A knob on the roof of a camera cabinet turns a filter wheel hanging below it. Design the shaft between them; we need 300 a year. Heights are from the wheel's top face.

The wheel is 225 mm across and 6 mm thick, with an 8 mm bore. Three countersunk M3 x 10 screws come up through it on a 10 mm radius. With its filters it weighs about 5 N.

A fixed brass bush, 10 mm bore, reaches from height 4 to 23, where it ends in a flange. The shaft enters it from below and must then stay up.

The knob goes on last. It has a recess 26 mm wide from height 23 to 26, then an 8 mm bore 17 mm deep, with an M5 set screw at height 34, 90 degrees round from one of the wheel's screws.

Turning takes up to 300 N mm. The lens ends 4 mm above the wheel, and the wheel's wobble must not reach it. Indoors, dry, 15 to 40 °C.

Shaft and hub are turned from one bar of 303 stainless, which cuts freely, doesn't rust and runs well in brass.

The hub is 28 mm across, wide enough for three M3 threads on the 10 mm radius. At 300 N mm each screw carries 300 / (3 x 10) = 10 N. The hub is 3.7 mm thick, so it stays 0.3 mm below the bush. A 7.96 mm spigot under it centres the wheel.

The journal is 9.94 mm. Its 0.06 mm of play over 19 mm of bush lets the wheel's rim move by 0.06 / 19 x 112.5 = 0.36 mm, far less than the 4 mm to the lens.

Since the shaft comes from below, a clip holds it afterwards. Its groove, 8 mm in diameter, starts at height 23, so the clip rests on the bush's flange inside the knob's recess.

At 26 mm a shoulder carries the knob. The 7.96 mm end above it has a flat for the set screw, so the knob can't slip round.

The part in CadQuery (millimetres):

```python
"""Wheel shaft."""

import cadquery as cq

HEIGHT = 635
FOOT = 10
TOP = FOOT + HEIGHT
PLATE_T = 16
HEAD_Z = TOP + PLATE_T
WHEEL_T = 6
WHEEL_Z = TOP - 12
BUSH_FLANGE = (22, 1)
SHAFT_D = 10
STUB_D = 8
HUB_D, HUB_T, HUB_SCREW_R, SPIGOT_L, STUB_L, CLIP_GROOVE = 28, 3.7, 10, 5, 15, (8, 1.05)
SET_SCREW_Z = 11
FLAT_R = 3
FLAT_L = 8
KNOB_Z, RECESS = HEAD_Z + BUSH_FLANGE[1], (26, 3)
GROOVE_Z = KNOB_Z - WHEEL_Z - WHEEL_T
SHOULDER_Z = GROOVE_Z + RECESS[1]
SHAFT_TIP = SHOULDER_Z + STUB_L
STUB_R = (STUB_D - 0.04) / 2
JOURNAL_R = (SHAFT_D - 0.06) / 2
SHAFT_PROFILE = [(STUB_R - 0.5, SHAFT_TIP), (STUB_R, SHAFT_TIP - 0.5), (STUB_R, SHOULDER_Z), (JOURNAL_R, SHOULDER_Z), (JOURNAL_R, HUB_T), (HUB_D / 2, HUB_T)]
SPIGOT_PROFILE = [(STUB_R - 0.5, -SPIGOT_L), (STUB_R, 0.5 - SPIGOT_L), (STUB_R, 0), (HUB_D / 2, 0)]

shaft = (
    cq.Workplane("XZ")
    .polyline([(0, SHAFT_TIP), *SHAFT_PROFILE, *SPIGOT_PROFILE[::-1], (0, -SPIGOT_L)])
    .close()
    .revolve(360, (0, 0), (0, 1))
)

# DIN 6799
groove = (
    cq.Workplane("XY", origin=(0, 0, GROOVE_Z))
    .circle(SHAFT_D / 2)
    .circle(CLIP_GROOVE[0] / 2)
    .extrude(CLIP_GROOVE[1])
)

# M3
screw_holes = cq.Workplane("XY").polarArray(HUB_SCREW_R, 0, 360, 3).circle(1.5).extrude(HUB_T)

# flat for the set screw
flat = (
    cq.Workplane("XY", origin=(0, FLAT_R, GROOVE_Z + SET_SCREW_Z))
    .box(STUB_D, 2, FLAT_L, centered=(True, False, True))
)

result = shaft.cut(groove).cut(screw_holes).cut(flat)
```
